A servo's overload clutch needs its driving half: a toothed wheel that turns a spring, and slips past it when the output is held. Datum: the wheel's underside on a Ø1 steel pin, z up, mm.

- Driven by a 9-tooth pinion: module 0.3, 25° pressure angle, shift +0.4, 6.0 centres, 31:9.
- A spring 2.2 high presses outward with two opposite round eyes, Ø1.85. It gives 7.5 N a side at 7.21 across and 16.7 N at 6.89.
- The eyes sit in slots of the next pinion and turn it. Its Ø5.75 hub starts at z 1.2, and its seat, in a Ø2.8 bore, needs support at z 2.25.
- The output gear passes above z 3.3, another wheel below z -0.25. The wheel stands, greased, on the Ø2.5 toothed end of the gear below it on the pin, at z 0.
- Hold 21 mN m; slip near 30 and before 41, both ways, greased.
- 200,000 a year.

The spring sits inside the wheel, so the clutch takes no height of its own. The wheel is 3.05 high with a 0.8 floor, and passes 0.25 under the output gear.

The pocket has twelve recesses. An even number lets both opposite eyes seat together. Their flanks are flat at about 25° and alike on both sides, so it slips equally both ways. After rounding, the eyes move in 0.16 to pass the crests, which is the travel between the two spring forces given. Crests of R2 spread the contact. I estimate slip near 30 mN m greased; dry, it would hold too much.

The thinnest rim, between a recess and the tooth roots, is 0.6. The 1.04 bore runs through a Ø2.7 sleeve 2.25 long, which steadies the wheel past the middle of its teeth and supports the next pinion. Acetal is moulded for low friction, with teeth, pocket and bore in one mould half.

CAD program (FreeCAD, mm):

```python
"""Clutch wheel. It turns on the pin by a long sleeve, and drives the pinion only through the spring's eyes."""

import math
import FreeCAD as App
import Part
from FreeCAD import Vector

MESH_3 = (9, 31, 0.3, 1.1)
PRESSURE_ANGLE = 25  # degrees; at the clutch's slip the roots of these teeth carry under 25 MPa
SHIFT, PINION_ADDENDUM, TIP_CLEAR, ROOT_R = 0.4, 0.85, 0.2, 0.4  # in modules; the pinions are shifted out, the wheels in
BACKLASH = 0.04
RUN_PLAY = 0.04
BORE_LEAD_IN = 0.1
PIN_D = 1.0
CLUTCH_FLOOR, POCKET_D, RECESSES, RECESS_DEEP, RECESS_ANGLE, RECESS_R, CREST_R = 0.8, 6.9, 12, 0.25, 23, 0.8, 2.0
SLEEVE_D, SLEEVE_H = 2.7, 2.25  # the wheel's bearing on the pin reaches past the middle of its teeth
SPRING_H = 2.2
SPRING_PLAY = 0.05
CLUTCH_H = CLUTCH_FLOOR + SPRING_H + SPRING_PLAY
GATE_WELL_D, GATE_WELL_DEEP = 1.1, 0.3
CLUTCH_WHEEL_GATE = (3.4, 105)


def polar(radius, degrees, z=0):
    return Vector(radius * math.cos(math.radians(degrees)), radius * math.sin(math.radians(degrees)), z)


def involute(teeth, module, shift, addendum, dedendum):
    """Outline of a spur gear with round roots and one tooth on +x."""
    pressure = math.radians(PRESSURE_ANGLE)
    pitch = module * teeth / 2
    base, tip, root = pitch * math.cos(pressure), pitch + module * (addendum + shift), pitch - module * (dedendum - shift)

    def half_tooth(radius):
        roll = math.acos(min(1, base / radius))
        at_pitch = (math.pi / 2 + 2 * shift * math.tan(pressure) - BACKLASH / module / 2) / teeth
        return math.degrees(at_pitch + math.tan(pressure) - pressure - math.tan(roll) + roll)

    foot = max(base, root + ROOT_R * module)
    flank = (foot, (foot + tip) / 2, tip)
    edges = []
    for middle in (k * 360 / teeth for k in range(teeth)):
        for points in (
            [polar(r, middle - half_tooth(r)) for r in flank],
            [polar(tip, middle + side * half_tooth(tip)) for side in (-1, 0, 1)],
            [polar(r, middle + half_tooth(r)) for r in reversed(flank)],
            [polar(foot, middle + half_tooth(foot)), polar(root, middle + 180 / teeth), polar(foot, middle + 360 / teeth - half_tooth(foot))],
        ):
            edges.append(Part.Arc(*points).toShape())
    return Part.Face(Part.Wire(edges))


def wheel_outline(mesh):
    return involute(mesh[1], mesh[2], -SHIFT, mesh[3], PINION_ADDENDUM + TIP_CLEAR)


def gate_well(gate):
    return Part.makeCylinder(GATE_WELL_D / 2, GATE_WELL_DEEP, polar(*gate))


def upright_edges(shape, nearest, farthest):
    """Edges along z whose distance from the axis is between the two."""
    return [
        e for e in shape.Edges
        if e.BoundBox.ZLength > CLUTCH_H - 0.01
        and nearest < math.hypot(e.CenterOfMass.x, e.CenterOfMass.y) < farthest
    ]


pitch = 360 / RECESSES
recess = [(POCKET_D / 2, -RECESS_ANGLE / 2), (POCKET_D / 2 + RECESS_DEEP, 0), (POCKET_D / 2, RECESS_ANGLE / 2)]

wheel = wheel_outline(MESH_3).extrude(Vector(0, 0, CLUTCH_H))

corners = [polar(radius, k * pitch + angle, CLUTCH_FLOOR) for k in range(RECESSES) for radius, angle in recess]
pocket = Part.Face(Part.makePolygon(corners + corners[:1])).extrude(Vector(0, 0, CLUTCH_H))
pocket = pocket.makeFillet(CREST_R, upright_edges(pocket, 0, POCKET_D / 2 + 0.01))
pocket = pocket.makeFillet(RECESS_R, upright_edges(pocket, POCKET_D / 2 + RECESS_DEEP - 0.01, POCKET_D))
wheel = wheel.cut(pocket)

lead_in = Part.makeCone(
    POCKET_D / 2 - BORE_LEAD_IN, POCKET_D / 2 + BORE_LEAD_IN, 2 * BORE_LEAD_IN, Vector(0, 0, CLUTCH_H - 2 * BORE_LEAD_IN)
)
wheel = wheel.cut(lead_in)

sleeve = Part.makeCylinder(SLEEVE_D / 2, SLEEVE_H)
sleeve = sleeve.makeChamfer(BORE_LEAD_IN, [e for e in sleeve.Edges if e.CenterOfMass.z > SLEEVE_H - 0.01])
wheel = wheel.fuse(sleeve).removeSplitter()

# bore for the pin, with a 90 degree countersink at the underside
sink_r = PIN_D / 2 + BORE_LEAD_IN
wheel = wheel.cut(Part.makeCylinder((PIN_D + RUN_PLAY) / 2, SLEEVE_H))
wheel = wheel.cut(Part.makeCone(sink_r, 0, sink_r))
wheel = wheel.cut(gate_well(CLUTCH_WHEEL_GATE))

result = wheel.removeSplitter()
Part.show(result)
```
